A withdrawable breaker is pushed home by two hand levers, one on each side. This part sits on the lever's spindle and drives an axle on the breaker.

Datum is the spindle axis: 15.9 diameter with two flats 10.8 apart. The axle is 15 diameter and runs level, 54 below the datum. Home is 39 behind it, and the part should keep hold for about the first 100 of outward travel. At home the spindle's flats lie 24° off level, rising to the front.

Lifting the lever 106° from there parks the part against a 10 mm screw head, 21.7 behind and 10.4 above the datum. Parked, it must let the axle pass underneath. Between the fixed side plate and the breaker there is 9.5 mm.

The worst torque is 50 N m, at home. Make 1000 a year, for indoor use.

The axle moves in a straight line while the part swings, so it needs an open slot. I laser cut it from 6 mm S355, which leaves running room in the 9.5 gap.

The slot is 17.5 wide for the 15 axle. Its end radius is centred 53 out, 1 short of the axle's nearest approach. The prongs end at 84, where they let go √(84² − 54²) = 64 ahead of the spindle, or 103 from home. Their tips taper, so that about 4 stays free above the axle when parked.

At home the axle is 66.6 out and takes 50 N m / 0.0666 m = 750 N. Each prong is 8.25 x 6 at the slot's end, with 13.6 of lever: 750 x 13.6 / 68 = 150 MPa.

The flatted bore is turned 29° to the slot, which sets the lever's angle. A short tail behind the bore meets the screw head.

CAD program (CadQuery, mm):

```python
"""Racking fork, drawn about the spindle axis with its slot along +X; at home +X points 53 degrees below level, to the rear."""

import math
import cadquery as cq

LEVEL = 358  # height of the rails and of the breaker's middle
AXLES = (114, 220)
AXLE_D = 15
RACK_AT = (75, 412)
RACK_D = 16
RACK_FLATS = 11
STUB_RISE = 24
FORK_T, FORK_LENGTH, FORK_PLAY, FORK_STOP, FORK_STOP_D = 6, 84, 2.5, (-24, -2), 10


def heading(a, b):
    return math.degrees(math.atan2(b[1] - a[1], b[0] - a[0]))


FORK_LEAN = heading(RACK_AT, (AXLES[0], LEVEL)) + math.degrees(math.asin(FORK_PLAY / 2 / math.dist(RACK_AT, (AXLES[0], LEVEL))))  # its front prong bears on the axle


def flatted(d, flats, length):
    """A shaft with two flats."""
    base = cq.Workplane("XY", origin=(0, 0, -length / 2))
    return base.circle(d / 2).extrude(length).intersect(base.rect(d + 2, flats).extrude(length))


gap, half, tail, flank = AXLE_D + FORK_PLAY, 17, FORK_STOP[0] - 4, FORK_STOP[1] - FORK_STOP_D / 2

# its tail meets a screw's head where the fork is parked
fork = (
    cq.Workplane("XY", origin=(0, 0, -FORK_T / 2))
    .polyline([
        (-half, flank), (tail, flank), (tail, -half), (FORK_LENGTH - 10, -half), (FORK_LENGTH, -gap / 2 - 3),
        (FORK_LENGTH, gap / 2 + 3), (FORK_LENGTH - 10, half), (-half, half),
    ])
    .close()
    .extrude(FORK_T)
)
fork = fork.edges(cq.selectors.BoxSelector((tail - 1, flank - 1, -1), (-half + 1, flank + 1, 1))).fillet(1)
fork = fork.edges(cq.selectors.NearestToPointSelector((tail, -half, 0))).fillet(6)
fork = fork.edges(cq.selectors.BoxSelector((FORK_LENGTH - 11, -half - 1, -1), (FORK_LENGTH - 9, half + 1, 1))).fillet(10)
fork = fork.edges(cq.selectors.NearestToPointSelector((-half, half, 0))).fillet(16)

slot_start = RACK_AT[1] - LEVEL - 1
slot = (
    cq.Workplane("XY", origin=((slot_start + FORK_LENGTH) / 2, 0, -FORK_T))
    .slot2D(FORK_LENGTH - slot_start + gap, gap)
    .extrude(2 * FORK_T)
)
fork = fork.cut(slot)
fork = fork.cut(flatted(RACK_D, RACK_FLATS, 2 * FORK_T).rotate((0, 0, 0), (0, 0, 1), -STUB_RISE - FORK_LEAN))

result = fork
```
